The centre piece of a universal joint that turns a picking robot's tool while the shaft tilts. Four separate pins screw into it. Distances are from the joint's centre.

- Pins on two square axes in one plane: journal 9.97 mm, then a shoulder, then an M8 stud 12 mm long, whose first 2 mm are necked to 6.2 mm. Each shoulder must seat at 21 mm.
- The yokes' bushes have 18 mm flanges, whose inner faces stand at 27.1 mm on all four sides.
- Opposite journals must line up, as their bushes have only 0.03 mm of play.
- The joint tilts to 45° without contact; the nearest fixed face lies 27 mm below the centre.
- Peak torque across the joint is 61 N m, which puts 0.96 kN on each pin at 31.8 mm.
- It reverses constantly, in a dry hall. 200 a year.

Steel pins under a reversing load would work loose in soft threads, so the cross is milled from heat-treated 42CrMo4, with a body 43 mm square and 20 mm thick. Four round necks, 18 mm across like the bush flanges, end at 27 mm and leave 0.1 mm of end play on each side.

Each pin's journal sits 6 mm deep in the neck, in a 9.98 mm seat that is ground in line with the one opposite. The seat takes the bending before it reaches the thread. Without it, 0.96 kN would act 11 mm out from the pin's thinnest section.

The M8 threads open into a 16 mm hole through the middle, which gives all four taps a run-out. The pins stop 9 mm from the centre, 1 mm short of that hole. Corners cut by 9.5 mm keep the body small as the yokes swing.

The model, in build123d:

```python
"""Cross."""

import math
from build123d import *

LEAD = 0.5  # lead-in chamfer of seats and spigots
RUN = 0.03  # play of journals, ground to f7, in their lined bushes as pressed into H7 seats
SNUG = 0.02  # play of ground pilots in ground seats; the pins' seats here have half of it
DRILL_POINT = 140
EAR_BUSH = (10, 12, 9, 18)
CROSS_W, CROSS_H, CROSS_CORNER, CROSS_SPAN, CROSS_NECK, CROSS_BORE = 43, 20, 9.5, 27, 18, 16
CROSS_SEAT = 21
CROSS_PIN_D = EAR_BUSH[0] - RUN


def section(*points):
    """A half section (radius, height), to be revolved about Z."""
    return Face(Wire.make_polygon([(r, 0, z) for r, z in points]))


def at(origin, z, x=None):
    return Location(Plane(origin, x_dir=x, z_dir=z))


def point_of(d):
    return d / 2 / math.tan(math.radians(DRILL_POINT / 2))


class Bore(BasePartObject):
    """A hole from z = 0 downward, with a lead-in at either mouth, or a drill's point."""

    def __init__(self, d, depth, lead=0.0, far_lead=0.0, point=False):
        r = d / 2
        mouth = [(r + lead, 0), (r, -lead)] if lead else [(r, 0)]
        foot = [(r, far_lead - depth), (r + far_lead, -depth)] if far_lead else [(r, -depth)]
        cutter = section((0, 0), *mouth, *foot, (0, -depth - point * point_of(d)))
        super().__init__(Solid.revolve(cutter, 360, Axis.Z), mode=Mode.SUBTRACT)


DOWN = (Align.CENTER, Align.CENTER, Align.MAX)
CROSS_WAYS = [(1, 0, 0), (0, 1, 0), (-1, 0, 0), (0, -1, 0)]

with BuildPart() as cross:
    with BuildSketch() as plan:
        Rectangle(CROSS_W, CROSS_W)
        chamfer(plan.vertices(), CROSS_CORNER)
    extrude(amount=CROSS_H / 2, both=True)
    ends = [at(Vector(way) * CROSS_SPAN, way) for way in CROSS_WAYS]
    with Locations(*ends):
        Cylinder(CROSS_NECK / 2, CROSS_SPAN - CROSS_W / 2, align=DOWN)
        Bore(CROSS_PIN_D + SNUG / 2, CROSS_SPAN - CROSS_SEAT, LEAD)
        Bore(8, CROSS_SPAN - CROSS_BORE / 2 + 2)
    Cylinder(CROSS_BORE / 2, CROSS_H, mode=Mode.SUBTRACT)

result = cross.part
```
